A knee hinge turns on this pin, which also carries the hinge's angle magnet and a switch cam. Measured from the floor of a 12 H7 seat in the inner hinge half: an M6 screw pulls the pin down through the floor, an M5 set screw bears on it at 6, the seat's mouth is at 20.9, and the outer half with its 12 mm flanged bushes occupies 20.9 to 46.9 and needs slight end play. Outside that, past a 20 mm bore that ends at 49.1, come a 1.5 mm cam with a 10.1 hole, free to turn for setting, a 1.5 mm washer with a 10.2 hole flattened to 8.2, which mustn't turn, and an M6 × 12 magnet screw that clamps both. The cam works a switch lever that spans 50.4 to 53.6. A side pull bends the pin with 21 N·m at the seat's mouth; 300 a year are needed.

It is a round part with threads at both ends, so I turn it from 303, which cuts cleanly and doesn't rust. The shank is 11.98 mm throughout, with no neck at the seat's mouth: 21 N·m over 170 mm³ gives 124 MPa. Both threads and their drilled holes stop short of that section.

The head is 18 across and 3 thick. It starts at 47.1, which leaves 0.2 of end play, and it clears the 20 mm bore. Its top, at 50.1, holds the cam out of the bore and lets it meet at least 1 mm of the lever's width.

Above it stands a 10 mm spigot with two milled flats, 8 apart. The cam turns on the round parts, while the washer is keyed. The washer's play on the flats still lets it turn 2° either way, so turn it clockwise against them first; then tightening the magnet screw can't drag the cam off its setting. The spigot is 2.8 high under 3.0 of cam and washer, so the screw does clamp them. At the other end a flat, 1 deep and 10 long, gives the set screw a face and keys the pin.

CAD program (CadQuery, mm):

```python
"""Sensor axle."""

import cadquery as cq

SIDES = (-1, 1)
LEAD_IN = 0.5
DISC_T = 24
AXLE_D, AXLE_FLOOR, AXLE_THREAD, AXLE_HEAD, AXLE_HEAD_T, AXLE_FLOAT = 12, 6, 12, 18, 3, 0.2  # a screw draws the axle to the floor of its H7 seat
AXLE_FLAT = (1, 10)
SPIGOT_D, SPIGOT_H, SPIGOT_FLATS, MARKER_THREAD = 10, 2.8, 8, 14  # the spigot carries the cam and its keyed washer; the magnet screw enters its thread
HUB_H = 2.9


def turned(profile):
    """Revolves (radius, z) corners about Z."""
    return cq.Workplane("XZ").polyline(profile).close().revolve(360, (0, 0), (0, 1))


def tapped(z, way, d, depth):
    """A blind thread, with the tap drill's hole three pitches deeper."""
    r, deep = (d - PITCH[d]) / 2, depth + 3 * PITCH[d]
    profile = [(0, 0), (d / 2, 0), (d / 2, depth), (r, depth), (r, deep), (0, deep + 0.6 * r)]
    return turned([(x, z + way * h) for x, h in profile])


PITCH = {1.6: 0.35, 2: 0.4, 2.5: 0.45, 3: 0.5, 4: 0.7, 5: 0.8, 6: 1, 8: 1.25}
AXLE_Z = AXLE_FLOOR - DISC_T / 2
HUB_TOP = DISC_T / 2 + HUB_H
AXLE_R, AXLE_JOURNAL = (AXLE_D - 0.02) / 2, HUB_TOP - AXLE_Z + DISC_T + 2 + AXLE_FLOAT
AXLE_TOP = AXLE_JOURNAL + AXLE_HEAD_T
AXLE_SHANK = [(AXLE_R - LEAD_IN, 0), (AXLE_R, LEAD_IN), (AXLE_R, AXLE_JOURNAL), (AXLE_HEAD / 2, AXLE_JOURNAL)]
AXLE_EDGE = [(AXLE_HEAD / 2, AXLE_TOP - LEAD_IN), (AXLE_HEAD / 2 - LEAD_IN, AXLE_TOP)]
AXLE_SPIGOT = [(SPIGOT_D / 2, AXLE_TOP), (SPIGOT_D / 2, AXLE_TOP + SPIGOT_H)]


def knee_axle(crown):
    """One diameter from the seat's floor to the head, with no neck where it is bent."""
    flat = cq.Workplane("XY").center(-AXLE_D / 2, 0).rect(2 * AXLE_FLAT[0], AXLE_D).extrude(AXLE_FLAT[1])
    return (
        turned([(0, 0), *AXLE_SHANK, *crown, (0, crown[-1][1])])
        .cut(tapped(0, 1, 6, AXLE_THREAD))
        .cut(flat)
    )


spigot_flats = (
    cq.Workplane("XY", origin=(0, 0, AXLE_TOP))
    .pushPoints([(s * (SPIGOT_FLATS / 2 + 1), 0) for s in SIDES])
    .rect(2, SPIGOT_D)
    .extrude(SPIGOT_H)
)

axle = (
    knee_axle(AXLE_EDGE + AXLE_SPIGOT)
    .cut(tapped(AXLE_TOP + SPIGOT_H, -1, 6, MARKER_THREAD))
    .cut(spigot_flats)
)

result = axle
```
